The operator pulls this piece to let a vacuum valve open. A knock must only shut it tighter.

Take the poppet's flat top, 36 mm across, as datum; the piece rests on it and holds it down. An 8 mm guide stands up through the middle. It carries a 16 mm washer, 1.6 thick, with its underside at 28.4 mm, and above that a 13 mm screw head that ends at 35.5. The piece slides on the guide in a dry plastic bush, 8 x 10 x 10 mm. A spring, 12.5 mm outside, works between the piece and the washer; it is 18.4 mm long when shut and must never be squeezed below 8. The travel is 7 mm, with a firm stop. Bare hands, dusty air. One per lifter, 60 a year.

A stepped cup, turned from aluminium bar, holds all of this round one axis.

Its floor is 10 mm thick, the length of the bush, which is pressed into a reamed 10 mm hole. The spring stands on the floor, 18.4 mm below the washer as required, and pushes the cap onto the poppet. Any knock acts the same way.

The spring sits in a pocket 13.5 mm wide. The pocket ends in a ledge at 21.4 mm, which is 7 mm short of the washer. Pulled out, the ledge meets the 16 mm washer, and that is the firm stop. The spring is then 11.4 mm long, shut safely inside the pocket.

Above the ledge the cup opens to 32 mm and leaves a 3 mm wall. It is 36 mm long, so the screw head stays half a millimetre below the rim. Outside it is 38 mm, enough for fingers, with chamfered edges.

CAD program (FreeCAD, mm):

```python
"""Release cap."""

import FreeCAD as App
import Part
from FreeCAD import Vector

SHOULDER_D, SHOULDER_L = 8, 60  # shoulder screw ISO 7379, the guide that the cap slides on
BUTTON_D = 38
BUTTON_BORE = 32
RELEASE_WEB = (-8, 4)
RELEASE_SEAT = 29
RELEASE_LIFT = 7
POPPET_TOP = 5
RELEASE_CAP_Z, RELEASE_CAP_L, RELEASE_BUSH, RELEASE_WASHER = RELEASE_SEAT + POPPET_TOP, 36, (SHOULDER_D, 10, 10), (8.4, 16, 1.6)
RELEASE_STOP_Z, RELEASE_POCKET = RELEASE_WEB[1] + SHOULDER_L - RELEASE_WASHER[2], 13.5
RELEASE_LEDGE = round(RELEASE_STOP_Z - RELEASE_LIFT - RELEASE_CAP_Z, 1)


def spin(points):
    """Revolves an outline of (radius, place along the axis)."""
    corners = [Vector(r, 0, z) for r, z in points]
    face = Part.Face(Part.makePolygon(corners + corners[:1]))
    return face.revolve(Vector(0, 0, 0), Vector(0, 0, 1), 360)


r, ledge = BUTTON_D / 2, RELEASE_LEDGE
hole_r, lead = RELEASE_BUSH[1] / 2, 0.5  # reamed for the bush, with a lead-in chamfer

# pulled out, its ledge meets the washer on the guide
part = spin([(hole_r + lead, 0), (r - 0.5, 0), (r, 0.5), (r, RELEASE_CAP_L - 1), (r - 1, RELEASE_CAP_L), (BUTTON_BORE / 2, RELEASE_CAP_L), (BUTTON_BORE / 2, ledge),
             (RELEASE_POCKET / 2, ledge), (RELEASE_POCKET / 2, RELEASE_BUSH[2]), (hole_r, RELEASE_BUSH[2]), (hole_r, lead)])

result = part
Part.show(result)
```
